Design the rear end plate of a servo motor. It closes the housing, guides the sliding rear bearing and carries the encoder. Datum: the housing's rear face.
- Housing: bore 121 mm; 139 mm square outside with 24 mm corner channels; eight M6 screws on a 140 mm circle, 15° either side of the diagonals.
- Bearing: 52 mm outside, 15 wide, from 18.5 to 3.5 mm ahead of the datum. It must slide at 0 °C and not creep round at 95 °C. Load 200 N. A wave spring of 51 mm fills the 3.5 mm behind it.
- Shaft tail: 22 mm, passing through.
- Encoder cover: 90 mm bore, four M4 screws on the diagonals of a 100 mm circle, outside its seal.
- Encoder plate: two M3 screws 70 mm apart, on a line through the axis parallel to a side of the housing, seated 9.5 mm behind the datum.
- Board pillars: three M3 on a 69 mm circle, one midway between the encoder plate's screws and two 35° either side of the point opposite it.

Coolant splashes the outside. We build 3,000 a year.

One die casting in A380 can hold the hub, ribs, bosses and posts, with draft; seats, registers, joint faces and holes are then machined.

The plate is 5.5 mm thick and follows the housing's cross shape, so it covers the ends of the housing's grooves. The bearing seat is 52.03 mm. At 0 °C the aluminium closes in by about 0.01, and the ring still slides. At 95 °C the play grows to about 0.07, so a groove 1.25 mm deep at the ring's middle takes an O-ring that stops it creeping. A 36 mm bore passes the shaft and leaves a shoulder for the spring.

The cover's screws lie outside its seal, so a through hole would let coolant into the motor. Bosses 10.5 mm high on the inner side keep those threads blind, and four ribs tie them to the bearing hub. Two 4 mm posts bring the encoder plate to its height. Both registers have O-ring grooves.

CAD program (FreeCAD, mm):

```python
"""Rear shield."""

import FreeCAD as App
import Part
from FreeCAD import Vector
from math import cos, radians, sin, sqrt, tan

SLIP, RIM_SLIP = 0.06, 0.15  # off the diameter of a shield's register, and of the cover's
FLOAT = 0.03  # on the rear bearing's seat: the ring still slides at -20 C
LEAD_IN = 0.5
PITCH = {2: 0.4, 3: 0.5, 4: 0.7, 5: 0.8, 6: 1, 8: 1.25, 16: 1}
CLEAR = {3: 3.4, 4: 4.5, 6: 6.6}
DRILL_POINT = 140
GLAND_DEPTH = 1.6
GLAND_WIDTH = 2.7
GLAND_FROM = 2.5
FLANGE_T = 15
TIE_PCD, TIE_ANGLES, TIE_M = 140, (30, 60, 120, 150, 210, 240, 300, 330), 6
REAR_REGISTER_D = 121
REGISTER_H = 8
REGISTER_BORE = 113
REAR_BEARING, REAR_BEARING_AT = (25, 34, 43.4, 52, 15, 7.9), 296
CREEP_DEPTH, CREEP_WIDTH = 1.25, 2  # groove for the O-ring that keeps the rear outer ring from creeping round in its warm seat
HOUSING, HOUSING_L = 139, 299.5
FLAT, CHANNEL_R = 91, 12
SHIELD_AT, SHIELD_T = FLANGE_T + HOUSING_L, 5.5
SHIELD_HUB_D, SHIELD_BORE, RIB_W, RIB_H, BOSS_D, BOSS_H = 61, 36, 3, 6, 9, 10.5
RIM_D, RIM_BORE, RIM_H = 90, 82, 7.5
ARM_R, ARM_POST_D, ARM_POST_H = 35, 7, 4
PILLAR_R = 34.5
PILLAR_ANGLES = (90, 235, 305)
COVER_PCD = 100
COVER_ANGLES = (45, 135, 225, 315)
ORIGIN, Z_AXIS = Vector(0, 0, 0), Vector(0, 0, 1)


def polar(r, angle):
    return r * cos(radians(angle)), r * sin(radians(angle))


def circle_of(pcd, angles):
    return [polar(pcd / 2, a) for a in angles]


def slope(angle):
    return tan(radians(angle))


TIE_HOLES = circle_of(TIE_PCD, TIE_ANGLES)
COVER_HOLES = circle_of(COVER_PCD, COVER_ANGLES)
PILLAR_HOLES = circle_of(2 * PILLAR_R, PILLAR_ANGLES)
ARM_HOLES = circle_of(2 * ARM_R, (0, 180))
COVER_TAP = 11.2


def revolved(points):
    """A half section of (radius, z) points, revolved about z."""
    outline = [Vector(r, 0, z) for r, z in points]
    face = Part.Face(Part.makePolygon(outline + outline[:1]))
    return face.revolve(ORIGIN, Z_AXIS, 360)


def drill_depth(m, thread):
    return thread + 3 * PITCH[m]


def point_of(d):
    return d / 2 / slope(DRILL_POINT / 2)


def tapped_hole(m, thread):
    core, depth = round(m - PITCH[m], 1), drill_depth(m, thread)
    return revolved([(0, 0), (m / 2, 0), (m / 2, -thread), (core / 2, -thread), (core / 2, -depth),
                     (0, -depth - point_of(core))])


def register(d, root, height, way=1, slip=SLIP):
    """A register with its O-ring groove and lead-in, from its root to its end."""
    r, floor = (d - slip) / 2, d / 2 - GLAND_DEPTH
    steps = [(r, 0), (r, GLAND_FROM), (floor, GLAND_FROM), (floor, GLAND_FROM + GLAND_WIDTH), (r, GLAND_FROM + GLAND_WIDTH),
             (r, height - LEAD_IN), (r - LEAD_IN, height)]
    return [(radius, root + way * z) for radius, z in steps]


def frame_outline(z, inset=0.0):
    """The cross-shaped section of housing and rear shield."""
    side, arm = HOUSING / 2 - inset, FLAT / 2 - inset
    centre, r = FLAT / 2 + CHANNEL_R, CHANNEL_R + inset
    c = 0.5 - (2 - sqrt(2)) * inset  # chamfer
    mid = centre - r * cos(radians(45))
    start = [Vector(side, arm - c, z), Vector(side - c, arm, z), Vector(centre, arm, z)]
    end = [Vector(arm, centre, z), Vector(arm, side - c, z), Vector(arm - c, side, z), Vector(c - arm, side, z)]
    corner = [Part.LineSegment(a, b).toShape() for a, b in zip(start, start[1:])]
    corner.append(Part.Arc(start[-1], Vector(mid, mid, z), end[0]).toShape())
    corner += [Part.LineSegment(a, b).toShape() for a, b in zip(end, end[1:])]
    return Part.Wire([e.rotated(ORIGIN, Z_AXIS, angle) for angle in (0, 90, 180, 270) for e in corner])


SHIELD_HUB_H = SHIELD_AT - REAR_BEARING_AT
SHIELD_SEAT_D, CREEP_Z = REAR_BEARING[3] + FLOAT, REAR_BEARING[4] / 2 - SHIELD_HUB_H


def shield_plate():
    return Part.makeLoft([frame_outline(0), frame_outline(SHIELD_T, SHIELD_T * slope(1))], True, True)


def rib_outline(z, inset=0.0):
    span = (REGISTER_BORE - SHIELD_HUB_D) / 2 + 3
    middle = (REGISTER_BORE + SHIELD_HUB_D) / 4
    x, y = span / 2 - inset, RIB_W / 2 - inset
    return Part.makePolygon([Vector(middle + i * x, j * y, z) for i, j in ((1, 1), (-1, 1), (-1, -1), (1, -1), (1, 1))])


def shield_ribs():
    """Ribs and screw bosses inside the register."""
    rib = Part.makeLoft([rib_outline(1), rib_outline(-RIB_H, (RIB_H + 1) * slope(2))], True, True)
    ribs = [rib.rotated(ORIGIN, Z_AXIS, angle) for angle in (45, 135, 225, 315)]
    height = BOSS_H + 1
    bosses = [Part.makeCone(BOSS_D / 2 - height * slope(2), BOSS_D / 2, height, Vector(x, y, -BOSS_H))
              for x, y in COVER_HOLES]
    return ribs + bosses


def shield_posts():
    """Posts for the encoder's spring plate."""
    return [Part.makeCone(ARM_POST_D / 2 + 0.3, ARM_POST_D / 2, ARM_POST_H + 1, Vector(x, y, SHIELD_T - 1))
            for x, y in ARM_HOLES]


SHIELD_FRONT_WALL = [(SHIELD_HUB_D / 2, -SHIELD_HUB_H), (SHIELD_HUB_D / 2 + 0.6, -1), (SHIELD_HUB_D / 2 + 1.6, 0),
                     (REGISTER_BORE / 2 - 1.5, 0), (REGISTER_BORE / 2 - 0.5, -1), (REGISTER_BORE / 2, -REGISTER_H)]
SHIELD_REAR_WALL = [(RIM_BORE / 2, SHIELD_T + RIM_H), (RIM_BORE / 2 - 0.5, SHIELD_T + 1), (RIM_BORE / 2 - 1.5, SHIELD_T)]

seat = SHIELD_SEAT_D / 2
shield = shield_plate().cut(Part.makeCylinder(SHIELD_BORE / 2 + 1, SHIELD_T + 2, Vector(0, 0, -1)))

# Bearing hub, register for the housing and rim for the cover
hub = revolved([(SHIELD_BORE / 2, 0), (seat, 0), (seat, -SHIELD_HUB_H + LEAD_IN), (seat + LEAD_IN, -SHIELD_HUB_H), *SHIELD_FRONT_WALL,
                *register(REAR_REGISTER_D, 0, REGISTER_H, -1)[::-1], *register(RIM_D, SHIELD_T, RIM_H, slip=RIM_SLIP), *SHIELD_REAR_WALL,
                (SHIELD_BORE / 2, SHIELD_T)])
hub = hub.rotated(ORIGIN, Z_AXIS, 45)  # seam under a rib
shield = shield.fuse(hub)
shield = shield.cut(Part.makeCylinder(seat + CREEP_DEPTH, CREEP_WIDTH, Vector(0, 0, CREEP_Z - CREEP_WIDTH / 2)))
shield = shield.multiFuse(shield_ribs() + shield_posts()).removeSplitter()

holes = [Part.makeCylinder(CLEAR[TIE_M] / 2, SHIELD_T + 2, Vector(x, y, -1)) for x, y in TIE_HOLES]
holes += [Part.makeCylinder(3 / 2, SHIELD_T + ARM_POST_H + 2, Vector(x, y, -1)) for x, y in ARM_HOLES + PILLAR_HOLES]
holes += [tapped_hole(4, COVER_TAP).translated(Vector(x, y, SHIELD_T)) for x, y in COVER_HOLES]
shield = shield.cut(holes)

result = shield
Part.show(result)
```
